For service, the head of a car-charging post is unplugged from the supply terminals, and this contact, used for earth and for two lines at 30 A and 240 V, sits on the head's side of that joint, on a 6 mm² core. Heights count from the terminals' mouth in the direction of plugging: the connector's housing can trap the contact between 14.4 and 16.0 mm, in a pocket 6.2 mm wide with a hole of 4.9 mm below and one of 3.7 mm above, and a wall with 4 mm holes follows at 18 mm. Behind it, flat bars begin at 21 mm for earth and 23 mm for the lines, each with a clip that stands 3.2 mm off the bar and ends at 30 or 32 mm; the yearly need is 12,000.

One shape serves all three ways, because the earth bar begins 2 mm earlier and so makes contact first.

The pin is 3.6 mm thick, loose in the 4 mm holes, and carries 30 / 10.2 = 2.9 A/mm². It ends at 34 mm and so overlaps the line bars by 11 mm. Its last 2.5 mm taper to 1.8 mm, which slips under the clip and then lifts it.

A collar of 5.6 × 1.5 mm fits the housing's pocket and passes neither hole, so it takes the push of plugging and the pull of unplugging. Below it, a barrel of 4.8 mm with a bore of 3.4 mm, 10 mm deep, is crimped on the core. Its wall leaves 9 mm² of copper, 3.3 A/mm².

All of this is round, so it is turned from bar. Tellurium copper cuts cleanly where pure copper smears, and is still soft enough to crimp. Tin keeps the contact face from oxidising.

The part in OpenSCAD (millimetres):

```openscad
// Connector pin. Crimped on a core of the power lead.

$fn = 96;

// the connector's pins, from the receptacle's mouth
prong_d = 3.6;
prong_tip = 34;
prong_collar = [5.6, 1.5];  // diameter, length
prong_root = 15.9;
prong_tail = 2;

crimp_d = 4.8;  // crimp barrel for 6 mm2
crimp_bore = 3.4;
crimp_l = 10;

eps = 0.01;

// (r, z) from the tip to the end of the crimp barrel; z = 0 is the receptacle's mouth.
function prong_profile() =
    let (r = prong_d / 2, collar = prong_collar[0], long = prong_collar[1])
    [
        [r / 2, prong_tip],
        [r, prong_tip - 2.5],
        [r, prong_root],
        [collar / 2, prong_root],
        [collar / 2, prong_root - long],
        [crimp_d / 2, prong_root - long],
        [crimp_d / 2, prong_tail]
    ];

module pin() {
    difference() {
        rotate_extrude()
            polygon([[0, prong_tip], each prong_profile(), [0, prong_tail]]);
        translate([0, 0, prong_tail - eps])
            cylinder(d = crimp_bore, h = crimp_l + eps);
    }
}

pin();
```
